- Catches oil that may leak past the shaft seal of a robot's upright shoulder motor, and leads it away from mains equipment below.
- Datum: motor axis, z = 0 at the motor's lowest face, which is 72 mm across. The motor is round up to z = 24 and 80 mm square above; its plugs stick out to x = -48, from z = 6 up.
- The motor hangs in a round well of 57 mm radius, open toward -x.
- The equipment below reaches up to z = -13.
- Two posts with M4 threads stand at (8, ±48); their tops are at z = -9.
- A 6 mm oil hose leaves toward -x. Its fitting has an M6 thread and an 11 mm hexagon.
- Only drips, no pressure; less than 1 mm of oil may stay in the pan.
- 400 a year.

There are 13 mm between motor and equipment, and the hose fitting needs a real thread. A folded sheet tray would need sealed corners and a welded boss. I cut the outline from 12 mm aluminium plate by laser and mill the tray into it.

The front is a 54 mm radius, 3 mm clear of the well. The back runs straight to x = -66, so that the 8.5 mm deep hollow extends to x = -58 and also lies under the motor's plugs.

The M6 port goes through the 8 mm back wall at half height. Its 5 mm core hole ends level with the 3.5 mm floor, so only the wall of the fitting holds back a film, 0.75 mm deep. The plate's thickness leaves 3 mm of metal above and below the thread.

Two 4.5 mm holes take the post screws, outside the hollow. The pan's rim stands 3 mm above the motor's lowest face: the motor's round end dips into the hollow, 5.5 mm above its floor and 7 mm from its sides. So the pan goes in before the motor.

The model, in build123d:

```python
"""Drip pan. Origin on the motor axis at the pan's underside, which is z = -9 in the brief."""

import math
from collections import namedtuple
from build123d import *

UP = (0, 0, 1)
PLUS_X = (1, 0, 0)
MINUS_X = (-1, 0, 0)
PITCH = {3: 0.5, 4: 0.7, 5: 0.8, 6: 1, 8: 1.25, 10: 1.5, 12: 1.75}
LEAD_IN = 0.5
CAST_DRAFT = 1.2
Holes = namedtuple("Holes", "kind d depth points way through pitch", defaults=(UP, False, None))
Window = namedtuple("Window", "centre length width radius depth way along")


def lean(height, angle=CAST_DRAFT):
    return height * math.tan(math.radians(angle))


def both_sides(points, z):
    return [(x, side * y, z) for x, y in points for side in (1, -1)]


OIL_PORT = 6
PAN_R = 54
PAN_BACK = -66
PAN_T = 12
PAN_POSTS = [(8, 48)]
PAN_WELL = Window((-7.5, 0, PAN_T), 101, 86, 23, 8.5, UP, PLUS_X)
PAN_HOLES = {
    "posts": Holes("drill", 4.5, PAN_T, both_sides(PAN_POSTS, PAN_T), UP, True),
    "drain": Holes("tap", OIL_PORT, 8, [(PAN_BACK, -12, PAN_T / 2)], MINUS_X, True),
}


def outline(corners, plane=Plane.XY):
    """A polygon; a third number rounds its corner."""
    points = [c[:2] for c in corners]
    if sum(a[0] * b[1] - a[1] * b[0] for a, b in zip(points, points[1:] + points[:1])) < 0:
        points.reverse()
    with BuildSketch(plane) as sketch:
        Polygon(*points, align=None)
        for radius in sorted({c[2] for c in corners if len(c) == 3}):
            round_ones = [c[:2] for c in corners if c[2:] == (radius,)]
            fillet([v for v in sketch.vertices() if any(math.dist((v.X, v.Y), p) < 1e-4 for p in round_ones)], radius)
    return sketch.sketch


def turned(profile, mode=Mode.ADD):
    """Revolves (diameter, z) corners about z."""
    revolve(outline([(d / 2, z) for d, z in profile], Plane.XZ), Axis.Z, mode=mode)


def thread_pitch(holes):
    return holes.pitch or PITCH[holes.d]


def pilot_hole(holes):
    """Diameter and depth of the drill that opens a hole."""
    if holes.kind == "tap":
        return round(holes.d - thread_pitch(holes) + 0.01, 1), holes.depth + 2.5 * thread_pitch(holes)
    return (holes.d - 0.2, holes.depth + 1) if holes.kind == "ream" else (holes.d, holes.depth)


def sink_diameter(holes):
    return round(2.24 * math.floor(holes.d), 1)  # ISO 10642 head


def cut_holes(*sets):
    for holes in sets:
        d, depth = holes.d, holes.depth
        wall = [(d, 0), (d, -depth)]
        if holes.kind == "seat":
            wall[:1] = [(d + 2 * LEAD_IN, 0), (d, -LEAD_IN)]
        if holes.kind == "sink":
            wall[:1] = [(sink_diameter(holes), 0), (d, (d - sink_diameter(holes)) / 2)]
        tip = 0
        if holes.kind in ("drill", "tap", "ream") and not holes.through:
            pilot, reach = pilot_hole(holes)
            wall += [(pilot, -depth), (pilot, -reach)] if reach > depth else []
            tip = lean(pilot / 2, 20)
        with BuildPart(mode=Mode.PRIVATE) as cutter:
            turned([(0, 0), *wall, (0, wall[-1][1] - tip)])
        with Locations(*[Plane(p, z_dir=holes.way) for p in holes.points]):
            add(cutter.part, clean=holes is sets[-1], mode=Mode.SUBTRACT)


def window_outline(window):
    with BuildSketch(Plane(window.centre, window.along, window.way)) as sketch:
        RectangleRounded(window.length, window.width, window.radius)
    return sketch.sketch


def cut_windows(*windows):
    for window in windows:
        extrude(window_outline(window), -window.depth, mode=Mode.SUBTRACT)


with BuildPart() as pan:
    with BuildSketch() as plan:
        with BuildLine():
            ThreePointArc((0, -PAN_R), (PAN_R, 0), (0, PAN_R))
            Polyline((0, PAN_R), (PAN_BACK, PAN_R), (PAN_BACK, -PAN_R), (0, -PAN_R))
        make_face()
        fillet(plan.vertices().group_by(Axis.X)[0], 20)
    extrude(amount=PAN_T)
    cut_windows(PAN_WELL)
    cut_holes(*PAN_HOLES.values())

result = pan.part
```
